Oil mist at about 1 bar has to reach a 6 mm router bit that runs inside a ring of bristles. The mist comes in a stainless tube, 4 mm outside and 3 mm inside, that points straight at the bit and ends 31 mm from its axis. The brush lies between 28 and 23 mm from the axis and leaves a slot 4 mm wide for this part. The spindle's collet nut, 19 mm across, comes down on the same axis; its lower face is 26.5 mm above the bit's tip. The tube's end runs 10 mm above the sheet, and the thickest sheet is 25 mm. Chips hit everything here. The part must end the tube and throw a narrow jet; we need 150 a year.

The jet must start inside the bristles, or they catch the oil. From the tube's end at 31 mm the nozzle reaches 9 mm further, to 22 mm, which is 1 mm past the brush's inner edge. It still stands more than 12 mm clear of the collet nut.

With the nut only 26.5 mm above the bit's tip, the oil misses the bit in deep cuts. The jet widens by about 1 mm in 5 on each side, so over the 19 mm to the bit its upper edge climbs to 10 + 0.7 + 3.8 = 14.5 mm above the sheet. Past 26.5 - 14.5 = 12 mm of depth the nut comes down into it; through 25 mm sheet the nut's lower face is only 1.5 mm above the sheet, too low for any nozzle to spray under. So for oiled cuts deeper than 12 mm the spindle's designer is asked for a 60 mm bit that stands out 40 mm from the nut, with the spindle set 13.5 mm higher in its clamp; its stop ring moves that far down the housing. The nut then stays 40 - 25 = 15 mm above the sheet, 0.5 mm clear of the jet, and the nozzle suits it as it is. The longer bit bends (40 / 26.5)^3 = 3.4 times as far under the same side force, so it needs a lighter feed. Without the longer bit and the higher spindle, oiled cuts end at 12 mm.

The nozzle is never thicker than the 4 mm tube, so it fits the brush's slot, and it tapers to 2.4 mm at the tip. A straight 1.4 mm bore keeps the jet narrow.

A stem 2.95 mm across and 4 mm long plugs into the tube and is soldered there, so chips can't knock it out. Brass C360 solders well and cuts freely at this size. It is turned complete from bar and nickel-plated.

The part in build123d (millimetres):

```python
"""Nozzle. z = 0 is the shoulder on the tube's end, 31 mm from the bit's axis; z runs toward the bit."""

from build123d import *

LINE_D = 4
LINE_WALL = 0.5
NOZZLE_L = 9


class Profile:
    """Half section of a turned piece. Corners are (diameter, z) or (diameter, z, chamfer), from the lower end up."""

    def __init__(self, outside, inside=None):
        inside = inside or [(0, outside[0][1]), (0, outside[-1][1])]
        loop = [*outside, *inside[::-1]]
        cut = []
        for k, (d, z, *edge) in enumerate(loop):
            here = Vector(d / 2, z)
            ways = [(Vector(p[0] / 2, p[1]) - here).normalized() for p in (loop[k - 1], loop[(k + 1) % len(loop)])]
            cut.append([(p.X, p.Y) for p in ([here + way * edge[0] for way in ways] if edge else [here])])
        self.outside = [p for corner in cut[:len(outside)] for p in corner]
        self.inside = [p for corner in cut[len(outside):] for p in corner][::-1]

    def sketch(self):
        with BuildSketch(Plane.XZ, mode=Mode.PRIVATE) as half:
            Polygon(*self.outside, *self.inside[::-1], align=None)
        return half.sketch


NOZZLE_STEM, NOZZLE_BORE = 4, 1.4
NOZZLE = Profile([(LINE_D - 2 * LINE_WALL - 0.05, -NOZZLE_STEM, 0.2), (LINE_D - 2 * LINE_WALL - 0.05, 0), (LINE_D, 0), (LINE_D, 2), (2.4, NOZZLE_L)], [(NOZZLE_BORE, -NOZZLE_STEM), (NOZZLE_BORE, NOZZLE_L)])
profile = NOZZLE

with BuildPart() as piece:
    revolve(profile.sketch(), Axis.Z)

result = piece.part
```
